- Two of these level brackets hold a cabinet's mounting plate off a round column, one above the other, 140 mm apart.
- Datum: the column's axis; x along the plate, y towards it.
- Column diameter: 140 mm.
- The plate's back face is at y = 94. It runs from x = −68 to +92 and has a window between the two brackets.
- A beam leaves the column towards −x. Its side is at y = 50, and it passes at the lower bracket's height.
- Load: a cabinet of about 20 kg, with its centre some 120 mm outside the column's face.
- Indoors, painted. 300 a year.

The load hardly matters here: 20 kg at 120 mm is 24 N m, which the pair takes as about 170 N of push and pull over their 140 mm spacing. What matters is holding the plate square while it is welded.

So the bracket is a flat piece of 8 mm S235, laser-cut with a 70 mm radius that sits on the column and a straight edge 108 mm long for the plate. The saddle centres it and gives a long weld on both sides. At its narrowest, 24 mm remain between column and plate.

On the beam's side it ends at x = −48. The column's surface is at y = 51 there, so the bracket passes the beam with 1 mm to spare; one millimetre longer and they would touch. On the free side it runs to x = 60.

The part in OpenSCAD (millimetres):

```openscad
// Cabinet rib. The column's axis is x = y = 0; y runs the other way from the brief's, so the plate's back face is at y = -94 here.

$fn = 360;

COLUMN_D = 140;
AIR_BOX_AT = [12, -100, 1480];
CABINET_PLATE_T = 6;

module rib() {
    back_y = AIR_BOX_AT[1] + CABINET_PLATE_T;

    linear_extrude(height = 8)
        difference() {
            polygon([[-48, back_y], [60, back_y], [60, -20], [-48, -20]]);
            circle(d = COLUMN_D);
        }
}

rib();
```
